1,800 a year, three to a gripper at 120°. Each jaw carries a customer's finger and is moved 4 mm outward by a hook. Housing face is z = 0, positive inward; radii are with the jaws closed.

- Anodised slot: 7 wide to z = 6, then 12 wide to z = 12, open at radius 19.
- Cover over the centre to radius 11.25, inner face at z = 1.4.
- Hook: T-head 6 wide, 2.6 thick, on a 3 mm web with 2.6 mm free behind the head. Its outer face leans 45°, through radius 8.3 at z = 6, outward with z. It travels 4.2 mm.
- At assembly the hook, radius 13.5, comes straight in from the cover side while the jaws wait 7.5 mm out.
- Finger: one M3 screw at z = -5.

Loads are 200 N axially, or 58 N outward at z = -38. Greased, no wipers. Our grinding wheels reach outside faces only.

Sliding on anodised aluminium and being pulled by a steel hook both call for a hard skin, so the jaw is milled from 16MnCr5, case-hardened and ground outside.

The long finger tilts it, so the foot is as long as the centre allows: 14 mm, with bevelled heels that pass their neighbours by 0.3 mm. Neck and foot are 6.94 and 11.8 wide. An undercut between them lets the wheel run out.

The slanted recess can't be ground. It is milled 7 wide with 0.12 mm of play on the hook's thickness and stays as hardened. Lips 2.4 thick take the closing pull, and a flared 3.2 mm slit guides the web in.

The neck is only 10.5 long. With the jaw waiting outside, its end stands at radius 14 and the hook passes. It clears the cover by 0.2 mm.

The tab is 5 thick; at its 3.2 mm screw hole, 58 N × 33 mm gives about 130 MPa.

The part in build123d (millimetres):

```python
"""Base jaw. Here z = 0 is the tab's free end, so the housing face lies at z = 10; x = 0 is the outer face, at radius 17 when closed, and x points outward."""

from math import cos, radians, sin, tan
from build123d import *

BODY_D = 38
TAB_H = 10  # the tabs stand this far out of the guide housing
EDGE = 0.3  # edge break and lead-in
PLAY = 0.06  # of jaw in slot
HOOK_PLAY = 0.12  # of hook in jaw, whose recess stays as hardened
NECK_W = 7
NECK_H = 6
HEAD_H = 6
JAW_R = 17  # outer face, closed
JAW_L = 14
NECK_L = 10.5  # the nose ends short of the lips, so that a hook that comes straight in passes it and meets them
TAB_T = 5
TAB_CHAMFER = 0.4
FINGER_HOLE_D = 3.2  # for the finger's M3 screw
FINGER_HOLE_Z = 5
FINGER_SINK_D = 3.9
FOOT_W = 11.8
WING_BACK = 1.5  # the wings are cut back from the outer face
RUN_IN_ANGLE = 6  # the top falls away over that length, so that the wings bear with their whole width
HEEL = 0.6  # bevel that lets the three feet meet at the centre
NOSE_Z = 11.6  # underside of the part that runs over the cover
JAW_SLOT_W = 7
JAW_SLIT_W = 3.2
FLARE_FROM, FLARE_L, FLARE_ANGLE = -1.8, 2, 30  # the slit's lead-in for the hook's web, along the slope
LIP_T = 2.4
UNDERCUT_H = 0.9  # lets the grinding wheel run out between flank and wing
UNDERCUT_DEPTH = 0.2
WEDGE_ANGLE = 45  # to the axis
HOOK_R = 8.3  # outer face at the wedge's small end
HOOK_T = 2.6
SLOT_H = NECK_H + HEAD_H
NECK_JAW_W = NECK_W - PLAY
FOOT_Z = TAB_H + NECK_H + PLAY / 2
JAW_H = TAB_H + SLOT_H - PLAY / 2
RUN_IN = WING_BACK * tan(radians(RUN_IN_ANGLE))
WEDGE_Z = TAB_H + NECK_H
UP = (Align.CENTER, Align.CENTER, Align.MIN)
DOWN = (Align.CENTER, Align.CENTER, Align.MAX)


def hook_plane(x, z):
    """A hook's outer face through (x, 0, z); x runs up the slope, z points into the wedge."""
    a = radians(WEDGE_ANGLE)
    return Plane((x, 0, z), x_dir=(sin(a), 0, cos(a)), z_dir=(-cos(a), 0, sin(a)))


JAW_HOOK = hook_plane(HOOK_R - JAW_R, WEDGE_Z)


def mirrored(half):
    """A whole outline from its half on the +y side."""
    return half + [(x, -y) for x, y in reversed(half)]


JAW_CORNER = [(0, NECK_JAW_W / 2 - TAB_CHAMFER), (-TAB_CHAMFER, NECK_JAW_W / 2)]
TAB_OUTLINE = mirrored(JAW_CORNER + [(TAB_CHAMFER - TAB_T, NECK_JAW_W / 2), (-TAB_T, NECK_JAW_W / 2 - TAB_CHAMFER)])
NECK_OUTLINE = mirrored(JAW_CORNER + [(EDGE - NECK_L, NECK_JAW_W / 2), (-NECK_L, NECK_JAW_W / 2 - EDGE)])
FOOT_OUTLINE = mirrored([(0, NECK_JAW_W / 2), (-WING_BACK, FOOT_W / 2), (HEEL - JAW_L, FOOT_W / 2), (-JAW_L, FOOT_W / 2 - HEEL * tan(radians(60)))])
FLARE = [(FLARE_FROM, JAW_SLIT_W / 2), (FLARE_FROM - FLARE_L, JAW_SLIT_W / 2 + FLARE_L * tan(radians(FLARE_ANGLE)))]

with BuildPart() as jaw:
    with BuildSketch():
        Polygon(*TAB_OUTLINE, align=None)
    extrude(amount=NOSE_Z)
    chamfer(jaw.faces().sort_by(Axis.Z)[0].edges(), TAB_CHAMFER)
    with BuildSketch(Plane.XY.offset(NOSE_Z)):
        Polygon(*NECK_OUTLINE, align=None)
    extrude(amount=FOOT_Z - NOSE_Z)
    with BuildSketch(Plane.XY.offset(FOOT_Z)):
        Polygon(*FOOT_OUTLINE, align=None)
    extrude(amount=JAW_H - FOOT_Z)
    with BuildSketch(Plane.XZ):
        Polygon((0, JAW_H), (-WING_BACK, JAW_H), (0, JAW_H - RUN_IN), align=None)
    extrude(amount=FOOT_W, both=True, mode=Mode.SUBTRACT)
    with Locations(*[(0, side * NECK_JAW_W / 2, FOOT_Z) for side in (1, -1)]):
        Box(BODY_D, 2 * UNDERCUT_DEPTH, UNDERCUT_H, align=DOWN, mode=Mode.SUBTRACT)
    with Locations(Plane((0, 0, FINGER_HOLE_Z), z_dir=(1, 0, 0))):
        CounterSinkHole(FINGER_HOLE_D / 2, FINGER_SINK_D / 2, counter_sink_angle=90)
    # Slanted T-recess: the slot for the hook, the slit for its web, and the room in front of the lips
    with Locations(JAW_HOOK.offset(-HOOK_PLAY / 2)):
        Box(BODY_D, JAW_SLOT_W, HOOK_T + HOOK_PLAY, align=UP, mode=Mode.SUBTRACT)
        Box(BODY_D, JAW_SLIT_W, JAW_L, align=UP, mode=Mode.SUBTRACT)
        with Locations((0, 0, HOOK_T + HOOK_PLAY + LIP_T)):
            Box(BODY_D, JAW_SLOT_W, JAW_L, align=UP, mode=Mode.SUBTRACT)
    with BuildSketch(JAW_HOOK):
        Polygon(*mirrored(FLARE), align=None)
    extrude(amount=JAW_L, mode=Mode.SUBTRACT)

result = jaw.part
```
